A link in a robot arm pushes and pulls the forearm. Its two ends exist, and this piece joins them into one rigid link. Distances are from the centre of the bearing eye.

1. Eye: a steel ring 110 mm across and 44 mm wide.
2. Tail: a 40 mm steel plate whose shoulder is 710 mm from the eye's centre. A tongue 69 mm high, 30.4 mm thick and 28 mm long stands out of it toward the eye. The tongue's long edges have 3.5 mm chamfers, and all round its root the shoulder slopes back at 45° for a weld.
3. Near the eye the link moves in a slot 54 mm wide.
4. Load: up to 40 kN of push or pull. A counterweight on the tail adds 350 N·m of bending in the link's plane at the shoulder. The link is 1,100 mm between its pins.
5. The finished link passes through a furnace at 600 °C before its seats are bored.
6. 300 a year.

Push, pull and bending in one plane suit a standard rectangular hollow section: 80 × 40 × 4 mm in S355, with its tall side in the plane of bending. It has 855 mm² of steel. 40 kN makes 47 MPa, and 350 N·m on 16.2 cm³ adds 22. Over 1,100 mm it would buckle sideways at about 180 kN, by the curve for cold-formed sections; Euler's 370 kN doesn't count, as the steel yields at 303 kN. At 40 mm wide it leaves 7 mm on each side in the slot.

Both ends are welded. At the tail the tube is sawn square and slips over the tongue, which backs the root, and it stops 1.5 mm short of the shoulder for the weld. At the eye a saddle of 110 mm is milled into the wide walls, with a 3 mm bevel for the weld.

Welding shuts the tube at both ends, so a 3 mm hole in one wall lets the air out in the furnace.

CAD program (build123d, mm):

```python
"""Push tube. x runs along the link from the pin in its tail; the eye's centre is at x = 1100. The tall side is along y."""

from typing import NamedTuple
from build123d import *

PITCH = {3: 0.5, 4: 0.7, 5: 0.8, 6: 1, 8: 1.25, 10: 1.5, 12: 1.75, 16: 2, 20: 2.5}
CLEAR = {3: 3.4, 4: 4.5, 5: 5.5, 6: 6.6, 8: 9, 10: 11, 12: 13.5, 16: 17.5, 20: 22}
SUNK_HEAD = 2.24  # ISO 10642, in diameters
DRILL_POINT, PILOT_POINT = 0.18, 0.3  # heights of a 140 and a 118 degree point, in diameters; the second goes before a blind reamer
LEAD_IN = 0.8
VENT, VENT_OFF = 3, 100  # a hole in one wide wall lets the tube breathe in welding and in the furnace; so far from the tube's end at the eye


class Holes(NamedTuple):
    """Equal holes at spots of a plane, from level start to level end along its normal.

    drill, sink (countersunk), ream and thread go through; tap, dowel and passage are blind;
    pocket is a flat-bottomed recess, and seat one that fits, with a lead-in."""

    kind: str
    d: float
    spots: list
    start: float
    end: float
    plane: Plane = Plane.XY

    @property
    def depth(self):
        return abs(self.end - self.start)

    @property
    def out(self):
        return self.plane.z_dir * (1 if self.start > self.end else -1)

    def points(self, level=None):
        return [self.plane.from_local_coords((x, y, self.start if level is None else level)) for x, y in self.spots]

    def places(self, level=None):
        """Where a screw sits in each hole."""
        return [Plane(p, x_dir=self.plane.x_dir, z_dir=self.out).location for p in self.points(level)]


def both(v):
    return -v, v


def outline(corners):
    """A sketch through corners (x, y[, radius])."""
    with BuildSketch() as sketch:
        Polygon(*[c[:2] for c in corners], align=None)
        for x, y, *radius in corners:
            if radius:
                fillet(sketch.vertices().sort_by_distance((x, y, 0))[0], radius[0])
    return sketch.sketch


def revolved(corners):
    """A body about z from corners (r, z[, radius])."""
    with BuildPart() as part:
        revolve(Plane.XZ * outline(corners), Axis.Z)
    return part.part


def drilled_depth(holes):
    """How deep the drill's full diameter goes under a blind thread or dowel hole."""
    return holes.depth + (3 * PITCH[holes.d] if holes.kind == "tap" else 2)


def drill_size(holes):
    if holes.kind in ("tap", "thread"):
        return round(holes.d - PITCH[holes.d] + 0.01, 1)
    return {"ream": holes.d - 0.3, "dowel": holes.d - 0.3, "sink": CLEAR.get(holes.d)}.get(holes.kind, holes.d)


def cut(*patterns):
    """Cuts patterns of holes in the part that is being built."""
    for holes in patterns:
        r, core = holes.d / 2, drill_size(holes) / 2
        if holes.kind == "sink":
            wall = [(SUNK_HEAD * r, 0), (core, core - SUNK_HEAD * r), (core, -holes.depth)]
        elif holes.kind in ("seat", "ream", "dowel"):
            wall = [(r + LEAD_IN, 0), (r, -LEAD_IN), (r, -holes.depth)]
        else:
            wall = [(r, 0), (r, -holes.depth)]
        floor = [(0, -holes.depth)]
        if holes.kind in ("tap", "dowel"):
            point = 2 * core * (DRILL_POINT if holes.kind == "tap" else PILOT_POINT)
            floor = [(core, -holes.depth), (core, -drilled_depth(holes)), (0, -drilled_depth(holes) - point)]
        if holes.kind == "passage":
            floor = [(0, -holes.depth - holes.d * DRILL_POINT)]
        tool = revolved([(0, 0), *wall, *floor])
        with Locations(*holes.places()):
            add(tool, mode=Mode.SUBTRACT)


def slab(sketch, start, end, plane=Plane.XY, mode=Mode.ADD):
    """Extrudes a sketch between two levels in the part that is being built."""
    extrude(plane.offset(min(start, end)) * sketch, amount=abs(end - start), mode=mode)


def panel(x0, x1, y0, y1, radius=0):
    return outline([(x, y, radius) if radius else (x, y) for x, y in ((x0, y0), (x1, y0), (x1, y1), (x0, y1))])


def plate(length, width, radius=0):
    return panel(*both(length / 2), *both(width / 2), radius)


LOWER_ARM = 1100
PUSH_TUBE = (80, 40)
PUSH_WALL = 4
PUSH_CORNER = 8
PUSH_SEAM, EYE_D = 390, 110
ROOT_GAP = 1.5
PUSH_BEVEL = 3
PUSH_ENDS = (PUSH_SEAM + ROOT_GAP, LOWER_ARM - 41)
PUSH_VENT = Holes("drill", VENT, [(PUSH_ENDS[1] - VENT_OFF, 0)], -PUSH_TUBE[1] / 2, PUSH_WALL - PUSH_TUBE[1] / 2)


def box_tube(width, height, wall, corner, start, end, plane=Plane.XY):
    """Extrudes a rectangular hollow section in the part that is being built."""
    slab(plate(width, height, corner), start, end, plane)
    slab(plate(width - 2 * wall, height - 2 * wall, corner - wall), start, end, plane, Mode.SUBTRACT)


def saddle(d, x, height, bevel):
    """Hollows a tube's end for a round boss at x, and bevels it for the weld, in the part that is being built."""
    upper = [(d / 2, height / 2 - bevel), (d / 2 + bevel + 1, height / 2 + 1), (0, height / 2 + 1)]
    with Locations((x, 0)):
        add(revolved([(r, -z) for r, z in upper[::-1]] + upper), mode=Mode.SUBTRACT)


with BuildPart() as part:
    box_tube(*PUSH_TUBE, PUSH_WALL, PUSH_CORNER, *PUSH_ENDS, Plane.YZ)
    saddle(EYE_D, LOWER_ARM, PUSH_TUBE[1], PUSH_BEVEL)
    cut(PUSH_VENT)

result = part.part
```
